This is the base of an optical encoder: it holds the bearings and fixes the sensor's distance from a turning glass disc. Heights run rearward from the front bearing's front face; y is up.

- Two bearings 12 × 21 × 5, bonded in, with a 3 mm spacer between their outer rings. A 12 mm hub passes through.
- Disc: 39 across, lined face at 15.3.
- Sensor: 0.5 from the disc; sensor and board are 1.9 thick. M2 screws at x = ±10.3, y = -20.8; 2.5 mm dowels at x = ±10.3, y = -16.5.
- Cover ring, 56 outside and 53 inside, with its foot at 3.5, and main board: four M2.5 screws on the diagonals of a 47 circle, seat at 14.5.
- Flexible mounting plate: flat, rear face at -2.3, M2.5 screws at x = 0, y = ±23.75. Only its screw points may touch.
- Room: 72 across.
- 6,000 a year.

The sensor's gap is the size that matters. It depends on the height from the bearings' floor to the board's seat: 15.3 - 0.5 - 1.9 = 12.9 mm. I cut both faces, the bore and the threads in one set-up, so no re-clamping error enters it.

With that many posts on a round base, die-cast A380 is the natural choice. A 3 mm deck, 56 mm across, carries a bearing boss bored 21.03 mm, which leaves a thin film for the bond. The boss's floor supports the outer ring, and an 18 mm hole in it clears the hub.

Each sensor post takes a screw and a dowel, and a web ties it to the nearest pillar so that it can't sway. Four 5 mm pillars carry the cover and main board. A step round the deck's edge lets the cover ring lap over it against dust. Two feet, 3.8 mm high from the deck and 0.8 mm proud of the middle pad, are all that touches the flexible plate.

CAD program (build123d, mm):

```python
"""Encoder housing. The bearings' floor and the detector's posts are cut in one set-up, and set the optical gap.

z = 0 is the front of the middle pad, 1.5 ahead of the front bearing's front face, so heights here are 1.5 more than in the brief.
"""

import functools
import math
from build123d import *

DRAFT = 1.5  # outer walls of the die castings
CORE_DRAFT = 3
STOCK, FACE_STOCK = 0.6, 0.4  # left on a casting where it is machined, and where it is only faced
LEAD_IN = 0.5  # chamfer at bores, spigots and shoulders
PITCH = {2: 0.4, 2.5: 0.45, 3: 0.5, 4: 0.7, 5: 0.8}  # ISO 261 coarse threads
DRILL_POINT = 140
DOWEL_DEPTH = 5.5
DOWEL_PRESS = 0.02  # in the hole that keeps it
ENCODER_BEARING = (12, 21, 5)  # 6801
SPRING_FRAME = 47.5
ENCODER_FOOT_D, ENCODER_FOOT_H = 6, 0.8  # two feet keep the housing clear of the spring plate
ENCODER_D, ENCODER_PAD_D, ENCODER_PAD, ENCODER_DECK = 56, 28, 3, 6
ENCODER_BOSS_D, ENCODER_LIP_D, ENCODER_LIP, ENCODER_STEP = 26, 18, 1.5, 1.5
SPACER_L = 3
ENCODER_TOP = ENCODER_LIP + 2 * ENCODER_BEARING[2] + SPACER_L
PILLAR_PCD, PILLAR_D, PILLAR_TOP, PILLAR_DEPTH = 47, 5, 16, 7
CODE_Z = 16.8
BOND = 0.03
ARRAY_H = 0.9
OPTICAL_GAP = 0.5
DETECTOR_T = 1
DETECTOR_Z = CODE_Z - OPTICAL_GAP - ARRAY_H - DETECTOR_T
DETECTOR_POST_X, DETECTOR_POST_W, DETECTOR_WEB_W, DETECTOR_SCREW_Y, DETECTOR_SCREW_DEPTH = 10.3, 4.8, 3.5, -20.8, 5
DETECTOR_DOWEL_Y = -16.5
DETECTOR_DOWEL_D = 2.5
HOLDER_T = 1.5


def polar(r, angle):
    return r * math.cos(math.radians(angle)), r * math.sin(math.radians(angle))


def lean(height, angle=DRAFT):
    """How far a drafted wall moves over that height."""
    return height * math.tan(math.radians(angle))


def outline(points, plane=Plane.XY):
    """A closed sketch through (u, v) corners; a third number rounds that corner."""
    with BuildSketch() as sketch:
        Polygon(*[p[:2] for p in points], align=None)
        for u, v, r in (p for p in points if len(p) > 2):
            fillet(sketch.vertices().sort_by_distance((u, v, 0))[0], r)
    return plane * sketch.sketch


def half_section(points):
    """A sketch of (radius, z) corners, to revolve about z."""
    return outline(points, Plane.XZ)


def discs(places, d, z=0.0):
    with BuildSketch(Plane.XY.offset(z)) as sketch:
        with Locations(*places):
            Circle(d / 2)
    return sketch.sketch


def drill_depth(d, thread):
    """Depth of the full diameter under a blind thread."""
    return thread + 2 * PITCH[d]


@functools.cache
def blind_hole(d, depth, tapped=False):
    """A drilled hole from z = 0 down; a tapped one is at its major diameter for that depth."""
    core = d - PITCH[d] if tapped else d
    end = drill_depth(d, depth) if tapped else depth
    wall = [(d / 2, -depth), (core / 2, -depth), (core / 2, -end)] if tapped else [(d / 2, -depth)]
    with BuildPart() as hole:
        revolve(half_section([(0, 0), (d / 2, 0), *wall, (0, -end - lean(core / 2, 90 - DRILL_POINT / 2))]), Axis.Z)
    return hole.part


def facing(places, z, up=1):
    """Places on a face at height z that looks along +z or -z."""
    return [Location((x, y, z), (0 if up > 0 else 180, 0, 0)) for x, y in places]


SPRING_SCREWS = [(0, SPRING_FRAME / 2), (0, -SPRING_FRAME / 2)]
PILLARS = [polar(PILLAR_PCD / 2, 45 + 90 * k) for k in range(4)]
DETECTOR_SCREWS, DETECTOR_DOWELS = ([(DETECTOR_POST_X, y), (-DETECTOR_POST_X, y)] for y in (DETECTOR_SCREW_Y, DETECTOR_DOWEL_Y))
ENCODER_STEP_D = ENCODER_D - 2 * HOLDER_T - 0.1


@functools.cache
def encoder_casting():
    """The encoder's housing as it leaves the die, which parts at the front of its deck."""
    r, bore, top = ENCODER_D / 2, ENCODER_BEARING[1] / 2 - STOCK, ENCODER_TOP + STOCK
    step = ENCODER_DECK - ENCODER_STEP
    with BuildPart() as casting:
        revolve(half_section([
            (ENCODER_LIP_D / 2 + 0.2, 0), (ENCODER_PAD_D / 2, 0), (ENCODER_PAD_D / 2 + 0.3, ENCODER_PAD, 1), (r, ENCODER_PAD), (r - 0.1, step),
            (ENCODER_STEP_D / 2, step), (ENCODER_STEP_D / 2 - 0.2, ENCODER_DECK), (ENCODER_BOSS_D / 2 + lean(top - ENCODER_DECK), ENCODER_DECK, 0.8),
            (ENCODER_BOSS_D / 2, top), (bore, top), (bore - lean(top, 2), ENCODER_LIP + STOCK), (ENCODER_LIP_D / 2, ENCODER_LIP + STOCK)]), Axis.Z)
        extrude(discs(PILLARS, PILLAR_D, PILLAR_TOP), amount=ENCODER_DECK - PILLAR_TOP, taper=-2)
        extrude(discs(SPRING_SCREWS, ENCODER_FOOT_D, -ENCODER_FOOT_H), amount=ENCODER_PAD + ENCODER_FOOT_H, taper=-CORE_DRAFT)
        with BuildSketch(Plane.XY.offset(DETECTOR_Z + FACE_STOCK)):
            for screw, dowel in zip(DETECTOR_SCREWS, DETECTOR_DOWELS):
                SlotCenterPoint(tuple((Vector(screw) + Vector(dowel)) / 2)[:2], screw, DETECTOR_POST_W)
        extrude(amount=ENCODER_DECK - DETECTOR_Z - FACE_STOCK, taper=-2)
        # A web ties each of the detector's posts to the pillar beside it
        with BuildSketch(Plane.XY.offset(DETECTOR_Z - 1)):
            for dowel, pillar in zip(DETECTOR_DOWELS, PILLARS[:1:-1]):
                SlotCenterPoint(tuple((Vector(dowel) + Vector(pillar)) / 2)[:2], pillar, DETECTOR_WEB_W)
        extrude(amount=ENCODER_DECK - DETECTOR_Z + 1, taper=-2)
    return casting.part


r = (ENCODER_BEARING[1] + BOND) / 2
with BuildPart() as housing:
    add(encoder_casting())
    revolve(half_section([(0, ENCODER_LIP), (r, ENCODER_LIP), (r, ENCODER_TOP + STOCK - LEAD_IN),
                          (r + LEAD_IN, ENCODER_TOP + STOCK), (0, ENCODER_TOP + STOCK)]), Axis.Z, mode=Mode.SUBTRACT)
    extrude(discs(DETECTOR_SCREWS + DETECTOR_DOWELS, DETECTOR_POST_W + 2, DETECTOR_Z), amount=2 * FACE_STOCK, mode=Mode.SUBTRACT)
    with Locations(*SPRING_SCREWS):
        Hole(2.5 / 2)
    with Locations(*facing(PILLARS, PILLAR_TOP)):
        add(blind_hole(2.5, PILLAR_DEPTH, True), mode=Mode.SUBTRACT)
    with Locations(*facing(DETECTOR_SCREWS, DETECTOR_Z)):
        add(blind_hole(2, DETECTOR_SCREW_DEPTH, True), mode=Mode.SUBTRACT)
    with Locations(*facing(DETECTOR_DOWELS, DETECTOR_Z)):
        add(blind_hole(DETECTOR_DOWEL_D - DOWEL_PRESS, DOWEL_DEPTH), mode=Mode.SUBTRACT)

result = housing.part
```
